Design the upright panel that closes the rear of a transparent demonstration car and carries its rear cameras. Measure y from the centreline, positive to the right as seen from behind the car, and z from the floor, in mm; everything is symmetrical but the cameras' screws and the holes for ties.

- The side panels' outer faces are 722 apart. The rear window comes down to z 378, and the frame's underside is at z 55.
- M5 threads wait at (±250, 70) and (±338, 260).
- Camera lenses, 14 in diameter, look out at (±335, 347), each with two M3 screws 12 across and 12 up or down from the lens, on a diagonal that rises toward +y at both cameras.
- Washing nozzles with M16 necks pass at (±335, 305). Each slides out 20, and a 4 mm finger 17 below its axis must keep it from turning.
- Air jets with M8 necks sit at (±299, 347).
- Tubes and leads need holding inside.
- The machinery deck is withdrawn through this end. Two panels a year, used indoors.

Everything here is a hole in one plane, so the panel is a laser-cut rectangle of 6 mm clear acrylic, 722 mm wide and from z 52 to 377. It covers the side panels' edges and stops 1 mm short of the rear window's corner.

Four M5 screws hold it, all reached from outside, so it comes away with cameras and nozzles still on it and opens the way for the deck. Their holes are 6.5 mm to let the plastic move.

The panel itself guides the washing nozzles. A 4.6 mm hole leaves the 4 mm finger 0.3 mm each way at 17 mm radius, about one degree of turn. The lens is 42 mm from the nozzle's axis, so the jet wanders about 0.7 mm there.

The lens holes are 15 mm, the nozzle necks get 16.4 mm and the jets 8.4 mm. Five 5 mm holes take push-in ties for tubes and leads.

The part in FreeCAD (millimetres):

```python
"""Tail panel, drawn flat as seen from behind the car: x is the brief's y, y is the brief's z, and the inner face lies on z = 0."""

import FreeCAD as App
import Part
from FreeCAD import Vector

PROFILE = 30
FRAME_L, FRAME_W, FLOOR_GAP = 1490, 710, 55
HALF = PROFILE / 2
SIDE_Y = FRAME_W / 2
RAIL_Z = FLOOR_GAP + HALF
SHEET = 6
SKIN_Y, SKIRT_Z = SIDE_Y + SHEET, 52
TAIL = (FRAME_L, 378)
TIE_D = 5
TAIL_SCREWS = [(s * 250, RAIL_Z) for s in (-1, 1)]
PANEL_HOLE = 6.5  # oversize for M5, so that the sheet can move
PANEL_BLOCK_HOLE = 17
TAIL_BLOCK_Z = 260
JET_THREAD = (8, 1)
TAIL_JET_THROW = 36
TAIL_CAMERA_Y = 335
TAIL_CAMERA_Z = 347
TAIL_CAMERA_SCREW = 12
POPUP_Z = 305
POPUP_THREAD = 16
FINGER_AT = 17
SMALL, MEDIUM = 6, 9
TIES = {
    "Tail panel": {"pop-ups": (10, 250, 0, MEDIUM), "tail air": (-40, 320, 0, MEDIUM), "tail middle": (40, 130, 180, SMALL), "near tail": (-280, 210, 90, SMALL), "far tail": (280, 210, 90, SMALL)},
}
SIDES = (-1, 1)  # near, far


def holes(points, d):
    return [Part.makeCylinder(d / 2, SHEET + 2, Vector(x, y, -1)) for x, y in points]


BLOCK_SCREWS = {"tail": [(s * (SIDE_Y - PANEL_BLOCK_HOLE), TAIL_BLOCK_Z) for s in SIDES]}


def tie_holes(panel):
    return {tie[:2] for tie in TIES[panel].values()}


panel = Part.makeBox(2 * SKIN_Y, TAIL[1] - 1 - SKIRT_Z, SHEET, Vector(-SKIN_Y, SKIRT_Z, 0))
cutters = holes(TAIL_SCREWS + BLOCK_SCREWS["tail"], PANEL_HOLE)
for s in SIDES:
    cutters += holes([(s * TAIL_CAMERA_Y, TAIL_CAMERA_Z)], 15)
    cutters += holes([(s * TAIL_CAMERA_Y + t * TAIL_CAMERA_SCREW, TAIL_CAMERA_Z + t * TAIL_CAMERA_SCREW) for t in SIDES], 4.5)
    cutters += holes([(s * TAIL_CAMERA_Y, POPUP_Z)], POPUP_THREAD + 0.4)
    cutters += holes([(s * TAIL_CAMERA_Y, POPUP_Z - FINGER_AT)], 4.6)
    cutters += holes([(s * (TAIL_CAMERA_Y - TAIL_JET_THROW), TAIL_CAMERA_Z)], JET_THREAD[0] + 0.4)
cutters += holes(tie_holes("Tail panel"), TIE_D)

result = panel.cut(cutters)
Part.show(result)
```
